- Pivot for a swinging stop dog that ends a robot's turn about its upright axis.
- Datum: the flat seat on the iron base, at the pivot's centre.
- Base: a hole of 30 mm, 36.5 mm deep, below the seat.
- Dog: bore 32 mm, height 32 mm, resting on the seat. It swings 32° either way and must neither lift off nor jam.
- Load: the stop pin strikes the dog with 23 kN, and a buffer holds the dog 31 mm lower. This leaves about 0.7 kN m of tilt on the pivot.
- Room: the robot's frame turns past 46 mm above the seat.
- Never removed in normal service; metal dust and some oil.
- 400 a year.

The pivot must stay in the base without a thread that could work loose under blows, so it is a press fit: 30.05 mm in the 30 mm hole, 36 mm long.

The tilt bends it at the seat by 700,000 / 2,664 = 263 MPa. Mild steel, at no more than 225 MPa in this thickness, would yield, so it is 42CrMo4, turned in one piece and blackened.

The journal is 31.8 mm, which leaves the dog 0.2 mm to turn freely. A head of 40 mm overlaps the dog's bore by 4 mm all round and keeps it down. The head starts 32.3 mm above the seat, so the dog has 0.3 mm of end play when the stud is pressed fully home. The top is at 36 mm, 10 mm below the turning frame.

The model, in FreeCAD:

```python
"""Dog stud."""

import FreeCAD as App
import Part
from FreeCAD import Vector

LEAD_IN = 0.5
DRIVEN = 0.05
DOG_HEIGHT = 32
DOG_BORE, DOG_FOOT, DOG_SEAT = 32, 30, 36

foot = (DOG_FOOT + DRIVEN) / 2
body = (DOG_BORE - 0.2) / 2
head = 40 / 2
shoulder = DOG_HEIGHT + 0.3
top = DOG_HEIGHT + 4

# half section (radius, height), with the square outer corners broken but those of narrow steps
outline = [
    (0, -DOG_SEAT),
    (foot - LEAD_IN, -DOG_SEAT),
    (foot, -DOG_SEAT + LEAD_IN),
    (foot, 0),
    (body, 0),
    (body, shoulder),
    (head - LEAD_IN, shoulder),
    (head, shoulder + LEAD_IN),
    (head, top - LEAD_IN),
    (head - LEAD_IN, top),
    (0, top),
]
points = [Vector(r, 0, z) for r, z in outline]
profile = Part.Face(Part.makePolygon(points + points[:1]))
stud = profile.revolve(Vector(0, 0, 0), Vector(0, 0, 1), 360)

result = stud
Part.show(result)
```
